Each of a picking robot's three drives is changed through a round opening at the end of its housing. This part closes the opening against dust and wiping water. 1,200 are needed a year.

Depths are measured inward from the part's outer face.
- The casting's hole is 130 across and rough, and may sit 2.5 off centre.
- A true ring lies in it from 15 to 25 deep: bore 119, opening outward at 30° from the axis to 121.4 at its outer end.
- An M6 set screw can come up from below at 9.8 deep, to 58 from the axis. Beside it, at the same depth, is an 8 mm drain hole.
- The drive behind ends 21 deep and is 70 across there.
- It must come out from below with a screwdriver and a hexagon key, also after years in place.

Only the ring is true, so the cover locates and seals there and stays clear of the casting: its 123 flange has 3.5 mm all round in the 130 hole. A cone behind the flange seats on the ring's 30° mouth and stops the cover at depth.

The 118.9 spigot carries a 2.5 mm O-ring in a groove 114.7 across. That leaves 2.15 mm in the 119 bore, a squeeze of 14%. A second groove, 6.4 wide and 116 across, takes the tip of the set screw, so no screw shows on the face. The drain hole opens onto the same groove, and a screwdriver pushed through it levers the cover out.

I turn it from a 6061-T6 slug, as every feature is round. The back is bored out to 109, which clears the drive and leaves a 4 mm face, with 2.85 mm of wall under the O-ring.

CAD program (CadQuery, mm):

```python
"""Pod cover. z = 0 is its outer face, and the brief's depths run toward -z. Names that end in _Y are places along the drive's axis; less HATCH_Y, they give z. It seats on the hatch ring's lead-in, and a set screw in the pod's belly bears in its wide groove.
A screwdriver through the drain beside that screw levers it out. The O-ring is greased, and clears both holes on its way in."""

import math
import cadquery as cq

POD_RING_D = 123
POD_BED = 3.5
POD_BORE = POD_RING_D + 2 * POD_BED
HATCH_COVER_D, HATCH_Y = 123, 330
HATCH_D, HATCH_MOUTH_D, HATCH_STEP, HATCH_DEPTH, HATCH_LEAD_IN, HATCH_FACE_T = 119, 121.4, 15, 25, 30, 4
HATCH_SCREW_Y = 320.2
HATCH_GROOVE = (116, 6.4)
HATCH_RING_Y = 310.3
HATCH_RING_GROOVE = (114.7, 3.2)


def groove(body, outer, inner, z0, z1):
    """Takes out a ring."""
    ring = cq.Workplane("XY", origin=(0, 0, z0)).circle(outer / 2).circle(inner / 2).extrude(z1 - z0)
    return body.cut(ring)


def hatch_cone(d):
    """How far from the pod cover's face the hatch's lead-in is d across."""
    return HATCH_STEP + (HATCH_MOUTH_D - d) / 2 / math.tan(math.radians(HATCH_LEAD_IN))


flange, spigot, end = HATCH_COVER_D, HATCH_D - 0.1, 1 - HATCH_DEPTH
cover = (
    cq.Workplane("XZ")
    .polyline([
        (0, 0),
        (flange / 2, 0),
        (flange / 2, -hatch_cone(flange)),
        (spigot / 2, -hatch_cone(spigot)),
        (spigot / 2, end),
        (0, end),
    ])
    .close()
    .revolve(360, (0, 0, 0), (0, 1, 0))
    .faces(">Z or <Z")
    .edges()
    .chamfer(0.8)
)
for (d, width), y in ((HATCH_GROOVE, HATCH_SCREW_Y), (HATCH_RING_GROOVE, HATCH_RING_Y)):
    cover = groove(cover, POD_BORE, d, y - HATCH_Y - width / 2, y - HATCH_Y + width / 2)
cover = cover.cut(
    cq.Workplane("XY", origin=(0, 0, end)).circle((HATCH_GROOVE[0] - 7) / 2).extrude(-HATCH_FACE_T - end)
)

result = cover
```
